A spraying robot leaves its rails at the end of each row and drives slowly over a concrete path. Two wheels drive it there, and they need a grippy tread.

The seat is a steel rim, 190 mm in diameter and 26 wide. On its inner side a steel shoulder of 200 mm diameter stands against the tread; the outer side is open. The rolling diameter must be 220, as on the robot's two other wheels. Each tread carries up to 900 N and passes on up to 205 N when the brake shuts. It may stand loaded overnight. Speed on the path is about 0.12 m/s. The concrete is wet and gritty. The tread must never creep round or off the rim. 240 a year.

Rim and rolling diameter leave a ring 15 mm thick and 26 wide. A stretched-on band could creep under braking and work its way off the open side, so I bond it. Natural rubber is pressed and vulcanised straight onto the primed rim. The brake's 205 N at the tread are 237 N at the rim. Even if only the bond above the contact patch bears them, about 40 x 26 mm when the rubber gives by an eighth, that is 0.23 MPa, and a sound bond of rubber to steel holds several MPa.

The compound is hard, 80 Shore A. Under 900 N I expect it to give by about an eighth of its thickness, still to be tested. It stands 10 mm proud of the steel shoulder, so the steel stays off the concrete.

The outer edges are rounded to 3 mm, so that grit and kerbs don't start a tear there. The tread is plain. At this speed it needs no grooves, and the two-part mould can part in the middle of the tread.

CAD program (FreeCAD, mm):

```python
"""Tyre. 80 Shore A, vulcanised onto the steel rim. The wheel's axis is z; the shoulder is at z = 30, the open side at z = 56."""

import FreeCAD as App
import Part
from FreeCAD import Vector

FLOOR_TREAD = 220
FLOOR_W = 56
RIM_D = 190
TYRE_W = 26
TYRE_R = 3

base = Vector(0, 0, FLOOR_W - TYRE_W)
tyre = Part.makeCylinder(FLOOR_TREAD / 2, TYRE_W, base)
tyre = tyre.makeFillet(TYRE_R, [e for e in tyre.Edges if isinstance(e.Curve, Part.Circle)])
tyre = tyre.cut(Part.makeCylinder(RIM_D / 2, TYRE_W, base))

result = tyre
Part.show(result)
```
